- Holds a motor on the end of an arm and shelters its controller. Datum: rotor axis on the tube's axis; x outward, z up, in mm.
- Arm: 30 mm tube ending at x = −61, with a 3.1 mm hole in its underside at x = −80 for a set screw. Its leads enter through an oval seal, 25 × 14 × 3, at z = 2.
- Motor: foot 58 across on z = 16, with a 28 mm pilot and four M4 threads on a 40 circle at 45°. Its bell, 88.6 across, turns above z = 17.5. The washer and screw on its shaft's lower end, up to 11.5 across, turn with it and reach down through the deck to z = 10.3.
- Phase leads pass down at x = 35.5 through an oval seal, 25.5 × 12.5 × 2, their long side along y.
- Below: a cover on z = −8, with M3 screws at radius 39.5, at 35°, 102°, 258° and 325°, and at (−41, ±20.5). The controller on it stands 13 high, with looped leads above.
- Load: 142 N up, 4.8 N m about the rotor axis.
- Rain, dust, motor heat. 800 a year.

One piece has to grip the tube, carry the motor and close round the controller. I mill it from 6061, which conducts heat and holds the bores true. At 800 a year, a casting die would still leave most of that machining.

The body is a teardrop of 45.5 mm radius, just wider than the bell, with 2.5 mm walls. A 3 mm deck carries the motor and leaves 21 mm below it, 8 mm more than the controller needs, for the looped leads. In the middle the turning shaft screw leaves only 5 mm of that, so the loop must be laid clear of it. Bosses inside the wall take the M3 cover screws from below.

The clamp is bored 30.1 mm and grips 40 mm of tube. Thrust puts 142 N × 101 mm = 14 N m on its mouth. A 1.2 mm slit on each side lets four M3 screws close it, and a set screw beneath keeps the pod from turning on the tube. In plan, 30 mm blends run the clamp into the body.

Both lead openings have a stepped seat, so their seals can't push through.

The part in CadQuery (millimetres):

```python
"""Pod housing."""

import math
import cadquery as cq

CLEAR = {2.5: 2.9, 3: 3.4, 4: 4.5}
TAP_DRILL = {2.5: 2.05, 3: 2.5, 4: 3.3}
TAP_DEPTH, TAP_SPARE = 7, 2
SLIT = 1.2
CLAMP_PLAY = 0.1
CORNER_R = 3.1
TUBE_LEAD_IN = 0.8  # chamfer that starts one piece in another
TUBE_D = 30
POD_R, POD_WALL, POD_TOP, POD_BOTTOM, POD_DECK, POD_NECK = 45.5, 2.5, 16, -8, 3, (-58, 19)
SNOUT_X, SNOUT_D, SNOUT_FLOOR, SNOUT_FILLET, NECK_BLEND_R = -101, 36, -61, 5.5, 30
SNOUT_EAR, SNOUT_EAR_X, SNOUT_EAR_L = (48, 16), -82, 22
SNOUT_SCREW_XS, SNOUT_SCREW_Y, SNOUT_SEAT_Z = (-87.5, -76.5), 20, 7
SNOUT_WINDOW_XS, SNOUT_WINDOW, SNOUT_PIN_X = (-90, -70), (16, 4.5), -80
SAW_D, SLIT_END_X, SLIT_ROOT = 40, -77, 13
LEAD_WAY = (21, 10)
LEAD_WAY_Z = 2
LEAD_SEAT = (25, 14)
LEAD_SEAL_T = 3
PHASE_X = 35.5
PHASE_WAY = (22, 9.5)
PHASE_SEAT = (25.5, 12.5)
PHASE_SEAL_T = 2
COVER_SCREW_R, COVER_SCREW_ANGLES, BOSS_R = 39.5, (35, 102, 258, 325), 3.5
LENS_X = -41
LENS_SCREW_Y = 20.5
PILOT_D = 28
BASE_PCD = 40


def polar(r, angle):
    return (r * math.cos(math.radians(angle)), r * math.sin(math.radians(angle)))


COVER_SCREWS = [polar(COVER_SCREW_R, a) for a in COVER_SCREW_ANGLES]
LENS_SCREWS = [(LENS_X, LENS_SCREW_Y), (LENS_X, -LENS_SCREW_Y)]
BASE_SCREWS = [polar(BASE_PCD / 2, a) for a in range(45, 360, 90)]
SNOUT_SCREWS = [(x, side * SNOUT_SCREW_Y) for x in SNOUT_SCREW_XS for side in (1, -1)]


def sharp(body):
    """The upright edges of a body at which its sides don't run on smoothly."""
    ways = lambda e: [f.normalAt(e.Center()) for f in e.ancestors(body.val(), "Face")]
    return [e for e in body.edges("|Z").vals() if len(w := ways(e)) == 2 and w[0].cross(w[1]).Length > 0.02]


def bore(points, d, bottom, top):
    """Round upright holes, as a body to cut away."""
    return cq.Workplane("XY", origin=(0, 0, bottom)).pushPoints(points).circle(d / 2).extrude(top - bottom)


def teardrop():
    x, y = POD_NECK
    angle = math.degrees(math.atan2(y, x) - math.acos(POD_R / math.hypot(x, y)))
    return (
        cq.Workplane("XY")
        .moveTo(x, -y)
        .lineTo(*polar(POD_R, -angle))
        .threePointArc((POD_R, 0), polar(POD_R, angle))
        .lineTo(x, y)
        .close()
    )


def pod_room():
    height = POD_TOP - POD_DECK - POD_BOTTOM
    room = teardrop().offset2D(-POD_WALL).extrude(height)
    bosses = [polar(COVER_SCREW_R + BOSS_R / 2, a) for a in COVER_SCREW_ANGLES]
    bosses += [(LENS_X - 1, side * (LENS_SCREW_Y + BOSS_R / 2)) for side in (1, -1)]
    for x, y in bosses:
        outward = cq.Plane(origin=(x, y, 0), xDir=(x, y, 0), normal=(0, 0, 1))
        room = room.cut(cq.Workplane(outward).circle(1.5 * BOSS_R).extrude(height))
    return room.newObject(sharp(room)).fillet(CORNER_R)


snout_l = POD_NECK[0] - SNOUT_X

# tube clamp with an ear on each side
section = cq.Workplane("YZ", origin=(SNOUT_X, 0, 0))
pod = (
    section.circle(SNOUT_D / 2)
    .extrude(snout_l)
    .union(cq.Workplane("YZ", origin=(SNOUT_X, 0, 0)).rect(*SNOUT_EAR).extrude(snout_l))
    .edges("|X")
    .filter(lambda e: abs(e.Center().z) > 1 and abs(e.Center().y) < SNOUT_D / 2)
    .fillet(SNOUT_FILLET)
)
pod = pod.union(
    cq.Workplane("XY")
    .box(4 * POD_R, 4 * POD_R, POD_TOP - POD_BOTTOM, centered=(False, True, False))
    .translate((POD_NECK[0], 0, POD_BOTTOM))
)

# in plan, the round body runs into the clamp with a blend
plan = (
    teardrop()
    .extrude(2 * SNOUT_D)
    .union(
        cq.Workplane("XY")
        .box(2 * snout_l, 2 * POD_NECK[1], 2 * SNOUT_D, centered=(True, True, False))
        .translate((SNOUT_X, 0, 0))
    )
    .edges("|Z")
    .filter(lambda e: abs(e.Center().x - POD_NECK[0]) < 0.01)
    .fillet(NECK_BLEND_R)
)
plan = plan.union(
    cq.Workplane("XY")
    .box(SNOUT_EAR_L, SNOUT_EAR[0] + 0.2, 2 * SNOUT_D, centered=(True, True, False))
    .edges("|Z")
    .fillet(1.5)
    .translate((SNOUT_EAR_X, 0, 0))
)
plan = plan.newObject([e for e in sharp(plan) if e.Center().x > SNOUT_X]).fillet(CORNER_R)
pod = pod.intersect(plan.translate((0, 0, -SNOUT_D)))

tube_r = (TUBE_D + CLAMP_PLAY) / 2
pod = pod.cut(
    cq.Workplane("XY")
    .polyline(
        [
            (SNOUT_X, 0),
            (SNOUT_X, tube_r + TUBE_LEAD_IN),
            (SNOUT_X + TUBE_LEAD_IN, tube_r),
            (SNOUT_FLOOR, tube_r),
            (SNOUT_FLOOR, 0),
        ]
    )
    .close()
    .revolve(360, (0, 0, 0), (1, 0, 0))
)
for oval, depth in ((LEAD_WAY, -SNOUT_FLOOR), (LEAD_SEAT, LEAD_SEAL_T)):
    pod = pod.cut(cq.Workplane("YZ", origin=(SNOUT_FLOOR, 0, LEAD_WAY_Z)).slot2D(*oval).extrude(depth))
pod = pod.cut(
    cq.Workplane("XY", origin=(0, 0, -SNOUT_D))
    .pushPoints([(x, 0) for x in SNOUT_WINDOW_XS])
    .slot2D(*SNOUT_WINDOW, 90)
    .extrude(2 * SNOUT_D)
)
pod = pod.cut(
    cq.Workplane("XY", origin=(0, 0, -SLIT / 2))
    .pushPoints([(SLIT_END_X - SAW_D, s * (SLIT_ROOT + SAW_D / 2)) for s in (1, -1)])
    .slot2D(3 * SAW_D, SAW_D)
    .extrude(SLIT)
)
pod = (
    pod.cut(bore(SNOUT_SCREWS, 3, -SNOUT_D, SNOUT_D))
    .cut(bore(SNOUT_SCREWS, CLEAR[3], 0, SNOUT_D))
    .cut(bore(SNOUT_SCREWS, 6, SNOUT_SEAT_Z, SNOUT_D))
    .cut(bore([(SNOUT_PIN_X, 0)], 3, -SNOUT_D / 2, 0))
)

# room for the speed controller, under the motor deck
pod = (
    pod.cut(pod_room().translate((0, 0, POD_BOTTOM)))
    .cut(bore([(0, 0)], PILOT_D, POD_TOP - POD_DECK, POD_TOP))
    .cut(bore(BASE_SCREWS, CLEAR[4], POD_TOP - POD_DECK, POD_TOP))
)
for oval, depth in ((PHASE_WAY, POD_DECK), (PHASE_SEAT, PHASE_SEAL_T)):
    pod = pod.cut(cq.Workplane("XY", origin=(PHASE_X, 0, POD_TOP - POD_DECK)).slot2D(*oval, 90).extrude(depth))
pod = pod.cut(bore(COVER_SCREWS + LENS_SCREWS, 3, POD_BOTTOM, POD_BOTTOM + TAP_DEPTH)).cut(
    bore(COVER_SCREWS + LENS_SCREWS, TAP_DRILL[3], POD_BOTTOM, POD_BOTTOM + TAP_DEPTH + TAP_SPARE)
)

result = pod
```
